- Driven wheel of a belt drive. It turns a crank at up to 2,500 rpm and carries the crank's counterweight.
- Datum: the crank's axis and the wheel's lower face, z up.
- Crank: a 25.98 mm seat through the wheel, and above it a flange 48 mm across and 4 mm thick, whose top is at z = 12. Three M4 countersunk screws come down through the flange at (18.5, 0) and (0, ±18.5), 12 mm long.
- Counterweight: lies on z = 12, on the +x side, held by M4 screws at (37, ±20) that reach 8 mm below it. It pulls outward with 360 N.
- Belt: round, 4 mm, its centre at z = 8. The motor pulley is 68 mm across, 89 mm away, and the belt runs on it at 64 mm. Wanted ratio: 1.5 to 1.
- A fixed bearing block ends at z = -1.
- Above the wheel, the crank bearing's holder, 66 mm across with a 41 mm opening, starts at z = 13. Its centre is 1.8 mm off the axis, toward -x.
- Yearly need: 600.

The ratio sets the size: 64 x 1.5 = 96 mm at the belt's centre. With a groove as deep as the belt is thick, the rim is 100 mm, which clears the motor pulley by 89 - 50 - 34 = 5 mm.

Aluminium is light and threads well. The wheel is turned, with bore, recess and groove in one chucking, so that the belt runs true to the crank.

It is 12 mm thick. A recess 48.4 mm wide and 4 mm deep takes the crank's flange flush, so the crank bearing's holder clears it by 13 - 12 = 1 mm. Below the recess 8 mm are left, all of it thread for the flange screws. The counterweight's two threads go right through. They pass 1.9 mm inside the groove's floor, as far out as I want them. The three flange holes are uneven, so the wheel fits one way only and the weight always lands opposite the crank pin.

CAD program (FreeCAD, mm):

```python
"""Flywheel. The eccentric's pulley, which carries the counterweight."""

import FreeCAD as App
import Part
from FreeCAD import Vector

FOOT_H = 8
EDGE = 0.5
SHAFT_END = 3
BLOCK_L = 45.5
SHOULDER_D, FLANGE_D, FLANGE_T, FLANGE_SCREWS = 26, 48, 4, [(18.5, 0), (0, -18.5), (0, 18.5)]  # the flywheel fits one way only
FLYWHEEL_D, FLYWHEEL_T, FLYWHEEL_GAP, BELT_D, BELT_Z = 100, 12, 1, 4, 65.5
WEIGHT_SCREWS = [(37, -20), (37, 20)]
BLOCK_Z = FOOT_H + SHAFT_END
FLYWHEEL_Z = BLOCK_Z + BLOCK_L + FLYWHEEL_GAP
RECESS_D = FLANGE_D + 0.4


def belt_groove(d):
    """Round groove, as deep as the belt is thick, in a rim of diameter d."""
    r = BELT_D / 2
    bottom = d / 2 - BELT_D
    outside = d / 2 + r
    low, high = Vector(bottom + r, 0, -r), Vector(bottom + r, 0, r)
    arc = Part.Arc(low, Vector(bottom, 0, 0), high).toShape()
    sides = Part.makePolygon([high, Vector(outside, 0, r), Vector(outside, 0, -r), low])
    profile = Part.Face(Part.Wire([arc] + sides.Edges))
    return profile.revolve(Vector(0, 0, 0), Vector(0, 0, 1), 360)


groove = belt_groove(FLYWHEEL_D)
flywheel = Part.makeCylinder(FLYWHEEL_D / 2, FLYWHEEL_T)
flywheel = flywheel.cut(Part.makeCylinder(SHOULDER_D / 2, FLYWHEEL_T + 2, Vector(0, 0, -1)))
recess_z = FLYWHEEL_T - FLANGE_T
flywheel = flywheel.cut(Part.makeCylinder(RECESS_D / 2, FLANGE_T + 1, Vector(0, 0, recess_z)))
bore_edge = [
    e for e in flywheel.Edges
    if isinstance(e.Curve, Part.Circle)
    and abs(e.Curve.Radius - SHOULDER_D / 2) < 1e-6
    and abs(e.CenterOfMass.z - recess_z) < 1e-6
]
flywheel = flywheel.makeChamfer(EDGE, bore_edge)
flywheel = flywheel.cut(groove.translated(Vector(0, 0, BELT_Z - FLYWHEEL_Z)))
for x, y in FLANGE_SCREWS + WEIGHT_SCREWS:
    flywheel = flywheel.cut(Part.makeCylinder(2, FLYWHEEL_T + 2, Vector(x, y, -1)))

result = flywheel
Part.show(result)
```
